- Hangs a drone's payload under its hub.
- Datum: the hub plate's underside; x across, z up.
- Above: two M6 screws come down through the plate at x = ±100.
- On the way down it passes the hub's cover through slots 19 × 15, centred on x = ±98, about 20 mm below the plate. Between them the cover reaches down to z = -30.
- Below: a payload plate 74 wide, its top at z = -68. A channel 8.9 wide along x must hold the part from rolling. Two M4 bolts at x = ±18 pull the plate up against it.
- Load: 150 N downward at the plate.
- Rain and vibration.
- 200 a year.

The load has to go from two points 200 mm apart, round the cover, to a narrow plate in the middle. One bent tube does this without welds.

The tube is 6061, 12 mm outside with a 3.5 mm wall. Its 5 mm bore is the tapping size for M6, so the ends are threaded 12 mm deep and need no inserts. In the 8.9 channel it rests on both edges and sinks 2 mm, which puts its axis at z = -64.

Each end drops straight, then slopes inward at 32° to a level middle. All four bends have a 24 mm radius, twice the diameter. That stretches the outside by about 25%, which would crack 6061-T6, so the tube is bent as T4 and aged to T6 afterwards. The middle stays straight for 97 mm, more than the plate's 74.

Each end carries 75 N. At the 4.2 mm bolt holes the lever is 82 mm: 6.2 N m, or about 80 MPa on what the hole leaves. The thick wall pays off here too.

The part in CadQuery (millimetres):

```python
"""Cradle; z = 0 on the axis of its level middle, 63.96 below the hub plate's underside."""

import math
import cadquery as cq

PLATE_T = 3.04
DECK_Z = 311
BELOW_Z = DECK_Z - PLATE_T
CRADLE_D, CRADLE_WALL, CRADLE_X, CRADLE_KNEE_Z, CRADLE_Z, CRADLE_SLOPE, CRADLE_R, CRADLE_BOLT = 12, 3.5, 100, 272, 244, 32, 24, 18
CRADLE_FOOT = CRADLE_X - (CRADLE_KNEE_Z - CRADLE_Z) / math.tan(math.radians(CRADLE_SLOPE))
CRADLE_PATH = [(CRADLE_X, BELOW_Z - CRADLE_Z), (CRADLE_X, CRADLE_KNEE_Z - CRADLE_Z), (CRADLE_FOOT, 0)]
END_TAP = 12


def bent_path(points, radii):
    """Centre line of a bent tube in the xz plane."""
    points = [cq.Vector(x, z) for x, z in points]
    line = cq.Workplane("XZ").moveTo(points[0].x, points[0].y)
    for before, corner, after, r in zip(points, points[1:], points[2:], radii):
        u = (corner - before).normalized()
        v = (after - corner).normalized()
        setback = r * math.tan(u.getAngle(v) / 2)
        start, end = corner - u * setback, corner + v * setback
        line = line.lineTo(start.x, start.y).tangentArcPoint((end.x, end.y), relative=False)
    return line.lineTo(points[-1].x, points[-1].y)


def both_sides(half):
    return [*half, *[(-x, z) for x, z in reversed(half)]]


HIP_HOLE_D = 4.2
half = CRADLE_PATH
radius = CRADLE_R
d = CRADLE_D
wall = CRADLE_WALL
bolt = CRADLE_BOLT

path = bent_path(both_sides(half), [radius] * 4)
end_x, end_z = half[0]
tube = (
    cq.Workplane("XY", origin=(end_x, 0, end_z))
    .circle(d / 2)
    .circle(d / 2 - wall)
    .sweep(path)
)
end_taps = (
    cq.Workplane("XY", origin=(0, 0, end_z))
    .pushPoints([(end_x, 0), (-end_x, 0)])
    .circle(3)
    .extrude(-END_TAP)
)
bolt_holes = (
    cq.Workplane("XY")
    .pushPoints([(bolt, 0), (-bolt, 0)])
    .circle(HIP_HOLE_D / 2)
    .extrude(d, both=True)
)

result = tube.cut(end_taps).cut(bolt_holes)
```
